This wheel guards a rotor in flight and drives a track on the ground. 80 a year; as light as possible.

Datum: wheel axis, z = 0 at the hub's lower face; nothing may go below it.
- Bearings: two, 30 x 37 x 4 mm, at z 0 to 4 and 9.5 to 13.5.
- Rotor: motor 34 mm across from z 15 up; propeller 203 mm across, z 35.5 to 42.5. Air must pass.
- Pinion: 15 teeth, module 1.25, 20 degrees, shift +0.3, 126 mm off axis, 9 mm wide about z 31. At stall it pushes with 128 N. An equal wheel stands 252 mm away.
- Track, centred on z 31: 18 links a turn, pins on a 120.9 mm radius. Link barrels are 6.6 mm across and 19 mm wide; over the middle 12.2 mm they are cut flat, 2.5 mm inside the pin's axis, to clear gear teeth. On each side, 9.8 to 13 mm from the middle, a horn with a 2.3 mm tip radius reaches 8 mm inside each pin.
- Weight on the wheel: 10 N, in grit.

Guard, gear and sprocket share one rim, so the wheel is one piece of sintered PA12. Both bearing seats are then bored in one chucking, to 36.91 mm for a press fit. Sintered at that finished size, they would leave the tool no sure stock, so the program draws them at 36 mm: (36.91 - 36) / 2 = 0.455 mm a side to bore away. Some 25 K of warmth from the motor takes up the press, as 37 x 0.0001 x 25 = 0.09 mm, so the rings go in with epoxy.

At 126 mm the pinion fits a ring of 186 teeth, 235 mm over the tips, which leaves 17 mm to the next wheel. The teeth are 11 mm wide. At 128 N a tooth sees 128 / (9 x 1.25 x 0.48) = 24 MPa, about half of PA12's strength.

The rim is 25 mm wide, with a 111 mm inner radius that clears the blades by 9.5 mm. Plain bands beside the teeth carry the barrels. Pockets in both edges take the horns and leave 1.2 mm of rim beneath.

Five spokes rise from hub to rim below the propeller. They are channels with thin walls, to save mass and block little air. The hub is a 75 mm cup with 2 mm walls round the motor, and a rib inside backs each spoke.

The part in CadQuery (millimetres):

```python
"""Wheel. Rotor duct, ring gear and sprocket in one: the links' barrels run on the bands beside the gear, and their horns lie in the
pockets of both edges. It is drawn on the hub's face, then stood on edge."""

import math
import cadquery as cq

TURN_LINKS = 18
TRACK_Z = 83
SEAT_Z = 51
LINK_W = 26
RAIL = 3.2
KNUCKLE_GAP = 0.3
BARREL_W = LINK_W - 2 * (RAIL + KNUCKLE_GAP)
HORN_DEEP = 8
MODULE = 1.25
WHEEL_TEETH = 186
GEAR_W = 11
WHEEL_BACKLASH = 0.1
RIM_IN, RIM_OUT, RIM_W = 111, 117.3, 25
POCKETS, POCKET_FLOOR, POCKET_W, POCKET_FLARE, POCKET_R = 2 * TURN_LINKS, 112.2, 6.4, 15, 1.5  # the horns take every other pocket
POCKET_Z = BARREL_W / 2 - 0.2
HUB_D, HUB_H, HUB_WALL = 75, 28, 2
SPOKES, SPOKE_ANGLE, SPOKE_WALL, HUB_BLEND, RIM_BLEND = 5, 36, 1.6, 2, 2.5
SPOKE_ROOT, SPOKE_TIP = (13, 7, 24), (11, 22, 32)  # width, underside and top over the hub's face
WHEEL_STANCE = (90, 45, 0)  # on edge and across the corner, as it stands in the powder bed
BEARING_OD = 37
BEARING_W = 4
LAND = 5.5
LAND_BORE, SEAT_PRESS = 35.4, 0.09
SEAT_SINTERED = 36  # leaves stock; the seats are then bored to BEARING_OD - SEAT_PRESS
HUB_GAP = 1
HUB_Z = SEAT_Z + HUB_GAP
BEARING_STACK = 2 * BEARING_W + LAND
SIDES = (1, -1)


def polar(radius, degrees):
    return radius * math.cos(math.radians(degrees)), radius * math.sin(math.radians(degrees))


def gear_outline(teeth, shift, backlash, steps):
    """Involute teeth of 20 degrees, the first on +x."""
    pitch, pressure = MODULE * teeth / 2, math.radians(20)
    base, root, tip = pitch * math.cos(pressure), pitch + (shift - 1.25) * MODULE, pitch + (shift + 1) * MODULE
    thick = MODULE * (math.pi / 2 + 2 * shift * math.tan(pressure)) - backlash
    involute = lambda r: math.tan(a := math.acos(min(base / r, 1))) - a
    half = lambda r: math.degrees(thick / (2 * pitch) + involute(pitch) - involute(r))
    start = max(base, root)
    radii = [root] * (start > root) + [start + (tip - start) * k / steps for k in range(steps + 1)]
    flank = [(r, -half(r)) for r in radii] + [(r, half(r)) for r in radii[::-1]]
    return [polar(r, a + 360 * k / teeth) for k in range(teeth) for r, a in flank]


def around(part, count, start):
    """Copies of the part, evenly spaced about the wheel's axis."""
    return cq.Workplane("XY").polarArray(0, start, 360, count).eachpoint(lambda loc: part.val().moved(loc))


mid = TRACK_Z - HUB_Z
root, tip = HUB_D / 2 - HUB_WALL, RIM_IN + 0.6
(wide, low, high), (narrow, under, over), wall = SPOKE_ROOT, SPOKE_TIP, SPOKE_WALL
plan = (
    cq.Workplane("XY")
    .polyline([(root, -wide / 2), (tip, -narrow / 2), (tip, narrow / 2), (root, wide / 2)])
    .close()
    .extrude(RIM_W + HUB_H)
)
spoke = (
    cq.Workplane("XZ")
    .polyline([(root, low), (tip, under), (tip, over), (root, high)])
    .close()
    .extrude(wide, both=True)
    .intersect(plan)
)
spoke = spoke.edges().filter(lambda e: e.Length() > HUB_D / 2).sort(lambda e: e.Center().z)[:2].fillet(2.5)
spoke = spoke.edges().filter(lambda e: e.Length() > HUB_D / 2).sort(lambda e: e.Center().z)[-2:].fillet(0.8)

# each spoke is open on top
channel = (
    cq.Workplane("XZ")
    .polyline([(root + 7, low + wall + 1.5), (tip - 4, under + wall - 0.8), (tip - 4, over + 1), (root + 7, over + 1)])
    .close()
    .extrude(narrow / 2 - wall + 0.2, both=True)
)

# backs a spoke's root over its whole height
boss, top = BEARING_OD / 2 + 3, BEARING_STACK
rib = (
    cq.Workplane("XZ")
    .polyline([(boss - 1, HUB_WALL), (root + 1, HUB_WALL), (root + 1, high + 2), (boss + 1, top - 1), (boss - 1, top - 1)])
    .close()
    .extrude(HUB_WALL / 2, both=True)
)

groove = (  # the gear fills it
    cq.Workplane("XY", origin=(0, 0, mid - GEAR_W / 2)).circle(RIM_OUT + 2).circle(RIM_IN + 2).extrude(GEAR_W)
)
rim = cq.Workplane("XY", origin=(0, 0, mid - RIM_W / 2)).circle(RIM_OUT).circle(RIM_IN).extrude(RIM_W).cut(groove)
deep, flare = polar(HORN_DEEP, POCKET_FLARE)
flank = (POCKET_FLOOR + deep, POCKET_W / 2 + flare)
pocket = (
    cq.Sketch()
    .polygon([
        (POCKET_FLOOR, -POCKET_W / 2),
        (flank[0], -flank[1]),
        flank,
        (POCKET_FLOOR, POCKET_W / 2),
        (POCKET_FLOOR, -POCKET_W / 2),
    ])
    .vertices()
    .fillet(POCKET_R)
)
for s in SIDES:
    cutter = cq.Workplane("XY", origin=(0, 0, mid + s * POCKET_Z)).placeSketch(pocket).extrude(s * RIM_W)
    rim = rim.cut(around(cutter, POCKETS, 0))

wheel = (
    cq.Workplane("XY")
    .circle(HUB_D / 2)
    .extrude(HUB_H)
    .faces("<Z").edges().fillet(2)
    .faces(">Z").edges().fillet(1.2)
    .union(rim)
    .union(around(spoke, SPOKES, SPOKE_ANGLE))
)
for radius, blend in ((HUB_D / 2, HUB_BLEND), (RIM_IN, RIM_BLEND)):
    skin = [
        f for f in wheel.faces("%CYLINDER").vals()
        if f.innerWires() and abs(math.hypot(*f.Vertices()[0].toTuple()[:2]) - radius) < 0.01
    ]
    wheel = wheel.newObject([e for f in skin for wire in f.innerWires() for e in wire.Edges()]).fillet(blend)

wheel = (
    wheel.cut(around(channel, SPOKES, SPOKE_ANGLE))
    .cut(cq.Workplane("XY", origin=(0, 0, HUB_WALL)).circle(HUB_D / 2 - HUB_WALL).extrude(HUB_H))
    .union(cq.Workplane("XY", origin=(0, 0, HUB_WALL)).circle(boss).extrude(top - HUB_WALL))
    .union(around(rib, SPOKES, SPOKE_ANGLE))
)

# two bearing seats with a land between them
seat, mouth = SEAT_SINTERED / 2, (BEARING_OD - SEAT_PRESS) / 2 + 0.5  # boring leaves 0.5 of lead-in at each mouth
bore = (
    cq.Workplane("XZ")
    .polyline([
        (0, 0), (mouth, 0), (seat, mouth - seat), (seat, BEARING_W), (LAND_BORE / 2, BEARING_W), (LAND_BORE / 2, BEARING_W + LAND),
        (seat, BEARING_W + LAND), (seat, top - (mouth - seat)), (mouth, top), (0, top),
    ])
    .close()
    .revolve(360, (0, 0), (0, 1))
)
gear = (
    cq.Workplane("XY", origin=(0, 0, mid - GEAR_W / 2))
    .circle(RIM_IN + 1.5)
    .polyline(gear_outline(WHEEL_TEETH, 0, WHEEL_BACKLASH, 1))
    .close()
    .extrude(GEAR_W)
)
wheel = wheel.cut(bore).union(gear, clean=False)

result = wheel.rotate((0, 0, 0), (0, 1, 0), WHEEL_STANCE[1]).rotate((0, 0, 0), (1, 0, 0), WHEEL_STANCE[0])
```
